- Turns a brake's friction disc with the shaft, and lets the disc float along it by a few tenths of a millimetre.
- Shaft seat: 24.97 mm diameter, 18 mm long; its front end is the datum. A round-ended key 8 mm wide and 16 long, 8 of it straight, stands to 15.5 mm from the axis.
- The disc is 6 mm thick and 61 mm outside, and lies from 13 to 19 mm behind the datum. Its hole will be moulded to suit the hub.
- The hub passes through a fixed plate with a 44 mm bore. Behind the disc is a plate with a 30 mm bore, which the hub must not touch.
- Torque: 9.5 N m, both ways.
- The disc is slid on blind, from the rear.
- 10,000 a year, dry and warm.

A square drives the disc and is easily pressed in powder, so the hub is sintered with its keyway, and only the bore is reamed. Splines would share the load better, but make weak teeth in a moulded disc.

The square is 34 mm across flats with R7 corners, 42.3 mm over the corners, which passes the 44 mm plate. It is turned 45° to the keyway. The keyway reaches 15.8 mm from the axis; under a corner about 3 mm of wall remains at the thinnest place, under a flat it would be only 1.2 mm.

The hub fills the 18 mm seat, holds the whole key, and stays clear of the plate behind. The disc gets about 4.5 mm of full flank. The key presses with 9.5 N m / 12.5 mm = 760 N on 8 x 3 mm, or 32 MPa. The 25 mm bore slides on and is bonded, since a press fit would pull the keyway open. A 0.5 mm lead-in at the rear guides the disc on.

CAD program (CadQuery, mm):

```python
"""Brake hub."""

import cadquery as cq

LEAD_IN = 0.5
HUB_SEAT_D = 25
HUB_L = 18
KEY_W, KEY_H, KEYWAY_DEPTH = 8, 7, 4  # DIN 6885
HUB_AF, HUB_CORNER = 34, 7


def hub_section(af, corner):
    return cq.Sketch().rect(af, af, angle=45).vertices().fillet(corner).reset()


def hub_bore(bore):
    keyway_top = HUB_SEAT_D / 2 + KEY_H - KEYWAY_DEPTH + 0.3
    return (
        cq.Sketch()
        .circle(bore / 2)
        .push([(0, keyway_top / 2)])
        .rect(KEY_W + 0.02, keyway_top)
        .reset()
        .clean()
    )


bore = HUB_SEAT_D

hub = (
    cq.Workplane("XY")
    .placeSketch(hub_section(HUB_AF, HUB_CORNER))
    .extrude(HUB_L - LEAD_IN)
    # lead-in for the disc, with a land for the punch
    .faces(">Z")
    .workplane(origin=(0, 0, 0))
    .placeSketch(hub_section(HUB_AF - 0.4, HUB_CORNER - 0.2))
    .extrude(LEAD_IN, taper=45)
    .cut(cq.Workplane("XY").placeSketch(hub_bore(bore)).extrude(HUB_L))
)

result = hub
```
